- Needed: 300,000 a year, six to a drone. Each carries one propeller and is driven by a gear wheel at its foot.
- Datum: z = 0 under the wheel, z upwards.
- Wheel: hub 4.2 mm high with a 1.99 mm plain bore, pressed on from above.
- Two bronze bushes, 2.00 mm bore: z = 4.75 to 7.75 and 29.35 to 32.35.
- An E-clip, DIN 6799 size 1.5, 0.4 mm thick, sits 0.25 mm above the upper bush.
- Propeller: hub starts at z = 33.2; its D-shaped bore has its flat 0.73 mm from the axis and bottoms at z = 37.6. A 1.2 mm screw crosses it at z = 35.1, square to the flat.
- Loads: 0.8 N upwards, 10 mN·m, up to 7,900 rpm.
- Outdoor air, light oil, no other protection.

Lift tries to pull the shaft up out of its wheel, so the shaft gets a head, 3.4 mm across and 0.8 mm thick, under the hub. The wheel then can't slip off even if its press fit loosens. Heading from wire forms this without turning away a thicker bar, which counts at 300,000 a year. Stainless 304 needs no plating in the bushes.

The journal is 1.97 mm, 0.03 mm under the bore. The lowest 4.2 mm is 2.02 mm and knurled, to grip the wheel. A groove 0.45 mm wide at z = 32.6 takes the clip. Its 1.5 mm core is the thinnest place below the propeller, and carries the drive torque at 16 × 10 / (π × 1.5³) = 15 MPa.

The top 4 mm has a flat 0.7 mm from the axis. It turns the propeller to the right angle, and the shaft's end stops it at the right height, so the 1.25 mm cross hole lines up with the screw. A 0.3 mm chamfer leads into the bushes.

The model, in build123d:

```python
"""Rotor shaft. Origin under the wheel, on the head."""

from build123d import *

GEAR_Z = 54
WHEEL_HUB_H = 4.2
CLIP_BORE = 1.5
GROOVE_W = 0.45
CLIP_Z = 86.6
SHAFT_D, SHAFT_SEAT_D, SHAFT_L, SHAFT_HEAD_D, SHAFT_HEAD_H, SHAFT_HOLE_D = 1.97, 2.02, 37.6, 3.4, 0.8, 1.25
FLAT_Y, FLAT_L = 0.7, 4  # the flat clocks the propeller and the shaft's end stops it, so that their cross holes line up
PROP_Z = 87.2
PROP_SCREW_H = 1.9
UP = (Align.CENTER, Align.CENTER, Align.MIN)
DOWN = (Align.CENTER, Align.CENTER, Align.MAX)
SHAFT_HOLE_Z, GROOVE_Z = PROP_Z + PROP_SCREW_H - GEAR_Z, CLIP_Z - GEAR_Z

with BuildPart() as shaft:
    Cylinder(SHAFT_D / 2, SHAFT_L, align=UP)
    chamfer(shaft.edges().sort_by(Axis.Z)[-1], 0.3)
    Cylinder(SHAFT_SEAT_D / 2, WHEEL_HUB_H, align=UP)  # the wheel's seat; its knurl is rolled but not drawn
    Cylinder(SHAFT_HEAD_D / 2, SHAFT_HEAD_H, align=DOWN)
    chamfer(shaft.edges().sort_by(Axis.Z)[0], 0.25)
    with BuildSketch(Plane.XY.offset(GROOVE_Z)):
        Circle(SHAFT_D)
        Circle(CLIP_BORE / 2, mode=Mode.SUBTRACT)
    extrude(amount=GROOVE_W, mode=Mode.SUBTRACT)
    with Locations((0, FLAT_Y, SHAFT_L)):
        Box(SHAFT_D, SHAFT_D, FLAT_L, align=(Align.CENTER, Align.MIN, Align.MAX), mode=Mode.SUBTRACT)
    with Locations((0, 0, SHAFT_HOLE_Z)):
        Cylinder(SHAFT_HOLE_D / 2, 2 * SHAFT_D, rotation=(90, 0, 0), mode=Mode.SUBTRACT)

result = shaft.part
```
